Under the moving front bumper of a floor robot there is an open gap that would catch rug edges and cables. This part closes it and moves with the bumper, 3.5 mm rearward. A knock on a flank also turns the bumper a little, which brings its near end inward.

Dimensions are in mm from the robot's centre at floor level, y forward, angles from the right. The bumper's inner face has radius 163.3. Six posts end at z = 24 on radius 161, at 1, 39, 82, 98, 141 and 179°, and take thread-forming screws 2.2 x 6.5 with heads 4.2 across and 1.8 high. The fixed body has radius 150.9 at this height and a ledge above at z = 24.4. Behind the bumper's ends it widens to radius 163.2; these shoulders run from about (±151, -7.1) to (±163, -10.7), and the bumper ends 7 mm ahead of them, as this part must. Round brush collars of radius 16.2 stand at (±104, 90). Sensor housings stand at (0, 149.5), 33 x 14.2, and at radius 151.3 on 13 and 167°, 33 x 12.8. The bumper's edge is at z = 20.5, and nothing may hang below it. Yearly need: 50,000.

The part is a flat half ring, 2 mm thick, from radius 154.9 to 163.1. A simple open-and-shut mould makes it. PC-ABS survives the bumper's knocks.

The inner edge leaves 154.9 - 150.9 = 4.0 mm to the body, half a millimetre more than the stroke. At z = 22 to 24 it passes under the ledge.

The cut-outs for the collars and the front sensor are centred 1.75 mm ahead of them, at mid-stroke. A collar cut-out of radius 18.6 therefore leaves 18.6 - 1.75 - 16.2 = 0.65 mm at either end of the travel. The side sensors' cut-outs reach out to radius 161.4. The outer corners of their housings lie at √((151.3 + 6.4)² + 16.5²) = 158.6, so with the bumper at rest 161.4 - 158.6 = 2.8 mm is left there for its turn when a flank is knocked.

At the narrowest place beside each of the three sensors only about 1.7 mm of ring remains. A bead 0.6 mm deep runs along each of these cut-outs to stiffen them, and it stays above the bumper's edge. Six screws go up into the posts, with their heads slightly recessed.

The model, in FreeCAD:

```python
"""Bumper strip."""

import math
import FreeCAD as App
import Part
from FreeCAD import Vector

small_clear = 2.4
SIDES = (1, -1)  # right, left
nose_r = 154.3
bumper_r = 165.4
bumper_z = 20.5
bumper_gap = 7
bumper_travel = 3.5
strip_z = 22
strip_seat = 0.4
strip_screw_r, strip_screw_angles = 161, (1, 39, 82, 98, 141, 179)
strip_notch_r = 161.4  # round the side cliff sensors: room for the bumper to yaw when a flank is knocked
cliffs = [(90, 149.5, bumper_z), (13, 151.3, 13.5), (167, 151.3, 13.5)]  # angle, radius, height
cliff_w = 26.4
cliff_h = 8
brush_x = 104
brush_y = 90

ORIGIN = Vector(0, 0, 0)
X = Vector(1, 0, 0)
Z = Vector(0, 0, 1)


def polar(r, angle, about=(0, 0)):
    return about[0] + r * math.cos(math.radians(angle)), about[1] + r * math.sin(math.radians(angle))


def oblong(w, h, z0, z1, x=0, y=0, r=0):
    """A box centred on x, y, with its upright edges rounded by r."""
    box = Part.makeBox(w, h, z1 - z0, Vector(x - w / 2, y - h / 2, z0))
    upright = [e for e in box.Edges if e.BoundBox.ZLength > (z1 - z0) / 2]
    return box.makeFillet(r, upright) if r else box


def rod(d, z0, z1, at=(0, 0)):
    return Part.makeCylinder(d / 2, z1 - z0, Vector(at[0], at[1], z0))


def pair(*shapes):
    """Features of the right side, and their mirror images."""
    return [copy for shape in shapes for copy in (shape, shape.mirror(ORIGIN, X))]


def cut(shape, *features):
    for feature in features:
        shape = shape.cut(feature)
    return shape


def rear_zone(t=0):
    """All of the strip's ring that lies behind the bumper gaps, grown by t; it widens upwards."""
    a, b = Vector(140, -5.4, 0), Vector(200, -23, 0)
    normal = Vector(a.y - b.y, b.x - a.x, 0).normalize()
    a, b = a + normal * t, b + normal * t
    points = [a, b, Vector(b.x, -200, 0), Vector(-10, -200, 0), Vector(-10, a.y, 0), a]
    lean = normal * (90 * math.tan(math.radians(3.5)))
    return pair(Part.Face(Part.makePolygon(points)).extrude(lean + Vector(0, 0, 90)))


def strip_notches(t=0):
    """Round the three cliff sensors, grown by t."""
    angle, r = cliffs[1][:2]
    x, y = polar(r, angle)
    side = oblong(cliff_w + 15 + 2 * t, 24, 20, 25, r=5)
    side = side.rotated(ORIGIN, Z, angle - 90).translated(Vector(x, y + 1, 0))
    nose = oblong(cliff_w + 11 + 2 * t, cliff_h + 11 + 2 * t, 20, 25, 0, cliffs[0][1] + bumper_travel / 2, 4 + t)
    return [nose, *pair(side.common(rod(2 * (strip_notch_r + t), 20, 25)))]


# the ring's seam lies at the rear, where the strip is open
strip = rod(2 * bumper_r - 4.6, strip_z - 0.6, strip_z + 2).cut(rod(2 * nose_r + 1.2, 20, 25))
strip = strip.rotated(ORIGIN, Z, -90)
strip = cut(strip, *rear_zone(bumper_gap))
strip = cut(strip, *[rod(2 * 18.6, 20, 25, (s * brush_x, brush_y + bumper_travel / 2)) for s in SIDES])

# a bead stiffens each notch
relief = cut(rod(2 * bumper_r + 10, 20, strip_z), *strip_notches(1.2))
strip = cut(strip, relief, *strip_notches())

for a in strip_screw_angles:
    for d, top in ((small_clear, 25), (4.8, strip_z + strip_seat)):
        strip = strip.cut(rod(d, 20, top, (strip_screw_r, 0)).rotated(ORIGIN, Z, a))

slot = Part.makeBox(4.5, 1.2, 0.8, Vector(157, -0.6, strip_z))
strip = cut(strip, *[slot.rotated(ORIGIN, Z, 90 + s * a) for a in (10, 40, 68) for s in SIDES])

result = strip
Part.show(result)
```
